This part is the turning core of a sprinkler head: it feeds water up to the rotor and keeps the rotor from lifting off. The datum is the foot of the fixed sleeve around it, with heights upward.

1. The sleeve's bore is 11.5 mm from 0 to 33.5 mm.
2. The rotor's hub has a boss tapped M10 x 0.75, 12.75 mm deep. The boss's end face is at 34 mm when the hub rests on the sleeve. Its thread mouth is countersunk to 10.1 mm. The joint must seal without compound.
3. A plastic washer, 14 x 11.6 x 1 mm, runs between this part and the sleeve's foot. The rotor needs 0.5 to 1 mm of end play.
4. Below the foot is a water-filled socket, 15 mm across.
5. It passes 20 L/min. Lift reaches 92 N at 6 bar. A knock on the rotor bends the joint with up to 4.25 N m.
6. The user must be able to part it from the hub with a common tool, from below, to change the washer.

Make 100,000 a year.

Turned brass suits a wet journal and cuts cleanly. It stays unplated, so the journal keeps its turned size.

The journal is 11.35 mm, for 0.15 mm of clearance. Its length of 35.8 mm is the 34 mm to the boss, plus the 1 mm washer and 0.8 mm of end play. The shoulder at its top meets the boss outside the countersink on a ring 0.6 mm wide. Tightened to 3 N m, about 1.5 kN presses on 21 mm² and seals it metal to metal.

A 14 mm flange, 2.5 mm thick, carries the washer over its full width and clears the socket by 0.5 mm all round.

The water way is 8.5 mm for the first 35 mm, then 7 mm. The step leaves 0.95 mm of wall at the 8.9 mm thread relief, where the knock adds 100 MPa to 63 from tightening, against a yield near 300. An 8 mm hexagon socket, 5 mm deep, takes a standard key from below.

The part in FreeCAD (millimetres):

```python
"""Spindle, upright. Z = 0 is the flange's upper face, 1.8 mm below the sleeve's foot when the hub rests on the sleeve."""

import FreeCAD as App
import Part
from FreeCAD import Vector
from math import cos, radians, sin, tan

SPIGOT_D = 10
SLEEVE_L, THREAD_LEAD = 42.5, 0.6  # length of the fixed sleeve; chamfer at the end of this part's thread
BORE_D, PLAY, END_PLAY = 11.5, 0.15, 0.8
WAY_D, ENTRY_D, ENTRY_L = 7, 8.5, 35  # water way of the spindle
FLANGE_D, FLANGE_T = 14, 2.5
KEY_AF, KEY_DEPTH = 8, 5  # socket for an ISO 2936 hexagon key
SPIGOT_L, RELIEF_D, RELIEF_L = 10.5, 8.9, 1.5
THRUST_T = 1
BOSS_L = 8.5
JOURNAL_D = BORE_D - PLAY
JOURNAL_L = SLEEVE_L - BOSS_L + END_PLAY + THRUST_T
SPINDLE_TOP = JOURNAL_L + SPIGOT_L


def drill_point(d):
    """Height of a 118 degree drill's point."""
    return d / 2 / tan(radians(59))


# Hollow journal of the rotor: its flange takes the lift, its shoulder sets the end play
spigot = SPIGOT_D / 2
entry = ENTRY_L - FLANGE_T
profile = [
    (0, entry + drill_point(ENTRY_D)), (ENTRY_D / 2, entry), (ENTRY_D / 2, -FLANGE_T),
    (FLANGE_D / 2, -FLANGE_T), (FLANGE_D / 2, 0), (JOURNAL_D / 2, 0), (JOURNAL_D / 2, JOURNAL_L),
    (RELIEF_D / 2, JOURNAL_L), (RELIEF_D / 2, JOURNAL_L + RELIEF_L), (spigot, JOURNAL_L + RELIEF_L),
    (spigot, SPINDLE_TOP - THREAD_LEAD), (spigot - THREAD_LEAD, SPINDLE_TOP), (0, SPINDLE_TOP),
]
points = [Vector(x, 0, z) for x, z in profile]
face = Part.Face(Part.makePolygon(points + points[:1]))
spindle = face.revolve(Vector(0, 0, 0), Vector(0, 0, 1), 360)
spindle = spindle.cut(Part.makeCylinder(WAY_D / 2, SPINDLE_TOP))

# a key screws it into the hub, and out for a new washer
key_r = KEY_AF / 2 / cos(radians(30))
corners = [
    Vector(key_r * cos(radians(a)), key_r * sin(radians(a)), -FLANGE_T)
    for a in range(0, 360, 60)
]
key_socket = Part.Face(Part.makePolygon(corners + corners[:1])).extrude(Vector(0, 0, KEY_DEPTH))
spindle = spindle.cut(key_socket).removeSplitter()

result = spindle
Part.show(result)
```
